Please design the front half of the skin round a delivery robot's base; 2,000 a year. Datum: floor, centreline, wheel axle, y rearward.

- Outline at its top, z 173: 396 × 466, corner radius 50. It ends at the axle against a rear half.
- Floor plate: underside at z 34, edge 5.5 inside that outline, M4 threads at (±185, −119) and (±56, −220).
- A V-shaped nose of another part lies in the face: 174 wide at z 173, where it is flush, and 56 at z 87, where it stands 1.8 proud.
- Light lenses fill z 150 to 173 from the nose back to y −160.
- Obstacle sensors look out at x ±158, z 48.5. Their screw heads lie under the plate at (±150, −222) and (±162, −220).
- A rubber bumper 11 high is glued round the foot; its plug enters at x −92, z 44.5.
- Tyres reach x ±189.5.

At a crawl the robot can push an obstacle with 360 N through the bumper.

A visible, curved skin at this volume is moulded in ABS. The wall is 3 mm thick and leans in toward the floor by 0.6 degrees, which lets it leave the mould upward.

At the foot, z 31, a flange 3 mm thick turns in under the floor plate. It stays narrow, almost vanishes beside the tyres, and widens to 14 mm lugs at the four screws. Their holes are 5.5 mm, for adjustment. Four 7 mm holes clear the sensors' screw heads.

The bumper sits at the plate's height. Under a hard push the wall gives about 1 mm and then bears on the plate's edge, so the steel takes the 360 N.

The V is cut with a 1.2 mm seam, and the wall stops at z 150 for the lenses. The sensor windows are 24 × 10 mm and need a slide in the mould, as they face sideways. An 8 mm hole passes the bumper's plug. Half of a 0.5 mm seam is left at the axle.

The part in build123d (millimetres):

```python
"""Front skirt."""

import math
from build123d import *

WIDTH, LENGTH, CORNER = 396, 466, 50
HALF_W, HALF_L = WIDTH / 2, LENGTH / 2
WALL, SEAM, DRAFT = 3, 0.5, 0.6
SKIRT_Z = 31
COLLAR_Z = 173
SLIT_Z = 208
WING_Y = HALF_L - CORNER  # where the round corners begin
BUMPER_PORT_X = 92
BUMPER_PORT_Z = 44.5
CLEAR = {3: 3.4, 4: 4.5, 6: 6.6, 8: 9}  # ISO 273 medium clearance holes
NOSE_TOP, NOSE_TIP, NOSE_Z, NOSE_R, NOSE_SEAM = 87, 28, 87, 24, 1.2  # half widths of the V, height of its tip
LENS_Z = 150
LENS_END_Y = -160
LOW_X, LOW_Z, LOW_W, LOW_H, LOW_TURN = 158, 48.5, 24, 10, 12  # windows of the low obstacle sensors
LOW_SCREWS = [(-6.5, -38.7), (6.5, -38.7)]  # about the corner's centre
FLOOR_Z = 34
FLOOR_T = 6
FLOOR_TOP = FLOOR_Z + FLOOR_T
SKIRT_SCREWS = [(-185, 119), (185, 119), (-56, 220), (56, 220)]
WHEEL_D = 165
SIDES = (-1, 1)
CUT = Mode.SUBTRACT


def level(z):
    """Sketch in x and y; extrudes upward."""
    return Plane.XY.offset(z)


def facing(y):
    """Sketch in x and z; extrudes toward the front."""
    return Plane.XZ.offset(-y)


def lean(height, angle=DRAFT):
    return height * math.tan(math.radians(angle))


def pair(pitch, u=0, v=0):
    return [(u + a * pitch / 2, v) for a in SIDES]


def both_ends(points):
    return [(x, end * y) for end in SIDES for x, y in points]


def discs(plane, points, d):
    with BuildSketch(plane) as sketch:
        with Locations(*points):
            Circle(d / 2)
    return sketch.sketch


def pads(plane, points, w, h, r=0):
    with BuildSketch(plane) as sketch:
        with Locations(*points):
            if not r:
                Rectangle(w, h)
            elif 2 * r >= min(w, h):
                SlotOverall(max(w, h), min(w, h), rotation=90 * (h > w))
            else:
                RectangleRounded(w, h, r)
    return sketch.sketch


def span(plane, u0, u1, v0, v1, r=0):
    return pads(plane, [((u0 + u1) / 2, (v0 + v1) / 2)], abs(u1 - u0), abs(v1 - v0), r)


def plan(z, inset=0):
    """The body's rounded rectangle, drawn in by inset."""
    return pads(level(z), [(0, 0)], WIDTH - 2 * inset, LENGTH - 2 * inset, CORNER - inset)


def outline(plane, points, r=0):
    """A polygon; a third number on a corner is its own radius."""
    if sum(a[0] * b[1] - a[1] * b[0] for a, b in zip(points, points[1:] + points[:1])) < 0:
        points = points[::-1]
    with BuildSketch(plane) as sketch:
        Polygon(*[p[:2] for p in points], align=None)
        for u, v, radius in ((*p, r)[:3] for p in points):
            if radius:
                fillet(sketch.vertices().sort_by_distance((u, v, 0))[0], radius)
    return sketch.sketch


def mirrored(half):
    """The corners of a symmetric outline from those of its right half."""
    return half + [(-p[0], *p[1:]) for p in half[::-1]]


def holes(plane, points, d, depth):
    extrude(discs(plane, points, d), depth, mode=CUT)


LOW_SENSORS = [Location((s * (HALF_W - CORNER), -WING_Y, FLOOR_TOP), (0, 0, s * LOW_TURN)) for s in SIDES]
LOW_HOLES = [tuple((place * Pos(*p)).position)[:2] for place in LOW_SENSORS for p in LOW_SCREWS]


def skirt_body(inset=0, z0=SKIRT_Z, z1=COLLAR_Z):
    """The base up to z 173, which narrows toward the floor by the draft."""
    with BuildPart() as body:
        loft([plan(z, inset + lean(COLLAR_Z - z)) for z in (z0, z1)])
    return body.part


def nose_gap():
    """The V of the nose with its seam, seen from the front."""
    return outline(facing(-WING_Y), mirrored([(NOSE_TIP + NOSE_SEAM / 2, NOSE_Z - NOSE_SEAM, NOSE_R + NOSE_SEAM), (NOSE_TOP + NOSE_SEAM, COLLAR_Z), (NOSE_TOP + NOSE_SEAM, SLIT_Z)]))


def skirt_half(end):
    """Wall and bottom flange of the front (-1) or rear (1) skirt."""
    with BuildPart() as skirt:
        add(skirt_body())
        add(skirt_body(WALL, FLOOR_Z), mode=CUT)
        with BuildSketch(level(SKIRT_Z)):  # a narrow flange stays, with a lug at each screw
            RectangleRounded(WIDTH - 18, LENGTH - 18, CORNER - 9)
            Rectangle(WIDTH - 2 * WALL - 3.6, WHEEL_D)
            with Locations(*both_ends(SKIRT_SCREWS)):
                RectangleRounded(14, 14, 3, mode=CUT)
        extrude(amount=WALL, mode=CUT)
        holes(level(SKIRT_Z), both_ends(SKIRT_SCREWS), CLEAR[4] + 1, WALL)
        split(bisect_by=Plane((0, end * SEAM / 2, 0), z_dir=(0, end, 0)))
        holes(facing(end * HALF_L), [(end * BUMPER_PORT_X, BUMPER_PORT_Z)], 8, end * 2 * WALL)  # for the bumper's plug
    return skirt.part


with BuildPart() as skirt:
    add(skirt_half(-1))
    extrude(nose_gap(), CORNER, mode=CUT)
    extrude(span(level(LENS_Z), -HALF_W, HALF_W, -HALF_L, LENS_END_Y), COLLAR_Z - LENS_Z, mode=CUT)
    extrude(pads(facing(-WING_Y), pair(2 * LOW_X, 0, LOW_Z), LOW_W, LOW_H, 3), CORNER, mode=CUT)
    holes(level(SKIRT_Z), LOW_HOLES, 7, WALL)  # clear of the low sensors' screws

result = skirt.part
```
